This plate closes a 154 × 96 mm opening under a robot's base and carries its sockets, to IP67; 300 a year. Measure from the base's vertical axis and the mounting face, z up. It screws up against a face at z = 7.5, in a recess 170 × 118 mm centred on x = −7, with M4 at x = −68, −26, 16, 58 and y = ±54.5. A sponge gasket 3 mm wide and 1.5 mm thick lies round the opening, in a step 1 mm deep in that face, and seals on the plate's flange. Nothing of the robot may pass below z = 0; only the cables' plugs and the hoses do, through an opening in the table. From the plate hang a main socket at (16.5, −20), 29 tall, tail 60 × 34, M4 at ±41.5, ±16, its lever opening 31 toward +y; a signal socket, M20 × 1, 24 tall, at (−29, 26); and air unions, M10 × 1, 13 tall, at (−50, −34) and (−70, −34). Inside, a bracket takes M4 at (52, 29) and (52, 39), an earth lug M4 at (−10, 30). A 52 mm round motor end hangs over (−70, 0) to z = 24.6 and drops 6 for removal.

The tallest socket needs a seat at least 29 mm up, so the plate gets a well with its seat at z = 30. The main socket then ends at 1 and the signal socket at 6. The air unions sit in 18 mm recesses with seats at 14, and also end at 1.

I mill it from a block of 6061-T6: at 300 a year a die would not pay. The well is 102 × 86 mm, longer beside the signal socket, with 6.5 mm corners for a 12.7 mm cutter and 3 mm walls. The free side takes the open lever and leaves 28 mm behind it for fingers.

Its roof is 11.5 mm thick. The M4 holes go about 9 mm deep, so they stay blind and need no seal. Under the motor the plate is only 16 high, which leaves 2.6 mm when the motor is dropped. The shelf for the air unions is 22 high and stops 1 mm beside the motor. The flange is 3 mm thick, so 4 mm screw heads end 0.5 mm above the mounting face.

The part in CadQuery (millimetres):

```python
"""Connector plate."""

import cadquery as cq

PITCHES = {2.5: 0.45, 3: 0.5, 4: 0.7, 5: 0.8, 6: 1, 10: 1, 16: 1.5, 20: 1, 24: 1.5}
CLEAR = {3: 3.4, 4: 4.5, 5: 5.5, 6: 6.6}
HATCH, HATCH_SEAT, HATCH_DEPTH = (-84, 70, 48, 8.5), (-92, 78, 59, 14), 7.5  # x from, x to, half width, corner
PLATE_FLANGE, PLATE_TOP = 3, 16  # it is this low under motor 1
WELL_Z, WELL_TOP, WELL_WALL, WELL_BACK = 30, 41.5, 3, -37  # the sockets' seat, and the top of the roof over it
WELL_BAY, WELL_BLEND = (-46, 8, 20), 12  # beside motor 1 the well runs further back, for the signal socket: x, and from and to what y its wall slants
AIR_RECESS, AIR_SHELF = (18, 14), (-27, 22)  # a recess's diameter and z; the edge (y) and the top of the shelf that the inlets are screwed into
MAIN_SOCKET_AT, SIGNAL_SOCKET_AT, BASE_AIR = (16.5, -20), (-29, 26), [(-50, -34), (-70, -34)]
BASE_EARTH_AT, BRACKET_SCREWS = (-10, 30), [(0, 29), (0, 39)]
BRACKET_X = 52
MAIN_SOCKET_HOLES = [(x, y) for x in (-41.5, 41.5) for y in (-16, 16)]
MAIN_SOCKET_CUT = (62, 35, 3.5)
SIGNAL_SOCKET = (20, 14, 25, 23, 24)


def facing_down(z):
    return cq.Plane(origin=(0, 0, z), xDir=(1, 0, 0), normal=(0, 0, -1))


def tapped(plane, spots, m, depth):
    """The solids that blind tapped holes take away."""
    core, end = m - PITCHES[m], -(depth + 2 * PITCHES[m])
    profile = [(0, 1), (m / 2, 1), (m / 2, -depth), (core / 2, -depth), (core / 2, end), (0, end - 0.18 * core)]
    tool = cq.Workplane("XZ").polyline(profile).close().revolve(360, (0, 0), (0, 1)).val()
    return cq.Workplane(plane).pushPoints(spots).eachpoint(lambda loc: tool.moved(loc), True)


def drilled(spots, d, z0, z1):
    return cq.Workplane("XY", origin=(0, 0, z0)).pushPoints(spots).circle(d / 2).extrude(z1 - z0)


def rounded_pad(middle, size, corner, z0, z1):
    return (
        cq.Workplane("XY", origin=(*middle, z0))
        .rect(*size)
        .extrude(z1 - z0)
        .edges("|Z")
        .fillet(corner)
    )


SIDES = (1, -1)
BASE_HATCH_TAPS = [(x, side * (HATCH[2] + 6.5)) for x in (-68, -26, 16, 58) for side in SIDES]
PLATE_BOTTOM = HATCH_DEPTH - PLATE_FLANGE
PLATE_FACE, PLATE_BOSS = cq.Plane(origin=(0, 0, WELL_TOP)), (HATCH[0] + 2, HATCH[1] - 2, HATCH[2] - 2, HATCH[3] - 2)
SOCKET_TAPS = [(x + MAIN_SOCKET_AT[0], y - MAIN_SOCKET_AT[1]) for x, y in MAIN_SOCKET_HOLES]
BRACKET_TAPS = [(BRACKET_X + x, y) for x, y in BRACKET_SCREWS]


def well(z0, z1, wall=0):
    """The sockets' well; with its wall, the hump that it makes in the base."""
    (_, front, half, corner), (bay, y0, y1), inside = PLATE_BOSS, WELL_BAY, WELL_WALL - wall
    outline = cq.Workplane("XY", origin=(0, 0, z0)).polyline([
        (WELL_BACK - WELL_WALL, -half),
        (front, -half),
        (front, half),
        (bay - WELL_WALL, half),
        (bay - WELL_WALL, y1),
        (WELL_BACK - WELL_WALL, y0),
    ]).close()
    if inside:
        outline = outline.offset2D(-inside, "intersection")
    return (
        outline.extrude(z1 - z0)
        .edges("|Z").edges("not(<Y or >Y)").fillet(WELL_BLEND)
        .edges("|Z").edges("<Y or >Y").fillet(corner)
    )


def shelf():
    """The hump, and the shelf that runs back from it beside motor 1."""
    (back, _, half, corner), (edge, top) = PLATE_BOSS, AIR_SHELF
    return (
        cq.Workplane("XY", origin=(0, 0, PLATE_TOP))
        .moveTo(back / 2, (edge - half) / 2)
        .rect(-back, edge + half)
        .extrude(top - PLATE_TOP)
        .edges("|Z and <X")
        .fillet(corner)
        .union(well(PLATE_TOP, top, WELL_WALL))
        .edges(cq.selectors.NearestToPointSelector((WELL_BACK - WELL_WALL, edge, (PLATE_TOP + top) / 2)))
        .fillet(WELL_BLEND)
    )


middle = (sum(HATCH_SEAT[:2]) / 2, 0)
flange_size = (HATCH_SEAT[1] - HATCH_SEAT[0] - 1, 2 * HATCH_SEAT[2] - 1)
boss_size = (PLATE_BOSS[1] - PLATE_BOSS[0], 2 * PLATE_BOSS[2])

plate = (
    rounded_pad(middle, flange_size, HATCH_SEAT[3], PLATE_BOTTOM, HATCH_DEPTH)
    .cut(drilled(BASE_HATCH_TAPS, CLEAR[4], PLATE_BOTTOM - 1, HATCH_DEPTH + 1))
    .union(rounded_pad((sum(PLATE_BOSS[:2]) / 2, 0), boss_size, PLATE_BOSS[3], PLATE_BOTTOM, PLATE_TOP))
    .union(shelf())
    .union(well(PLATE_TOP, WELL_TOP, WELL_WALL))
    .cut(well(0, WELL_Z))
    .cut(rounded_pad(MAIN_SOCKET_AT, MAIN_SOCKET_CUT[:2], MAIN_SOCKET_CUT[2], WELL_Z, WELL_TOP))
    .cut(drilled(BASE_AIR, AIR_RECESS[0], PLATE_BOTTOM - 1, AIR_RECESS[1]))
    .cut(drilled(BASE_AIR, 10, AIR_RECESS[1] - 1, AIR_SHELF[1] + 0.5))
    .cut(drilled([SIGNAL_SOCKET_AT], SIGNAL_SOCKET[0], WELL_Z - 1, WELL_TOP + 0.5))
    .cut(tapped(facing_down(WELL_Z), SOCKET_TAPS, 4, 7.1))
    .cut(tapped(PLATE_FACE, [*BRACKET_TAPS, BASE_EARTH_AT], 4, 7))
)

result = plate
```
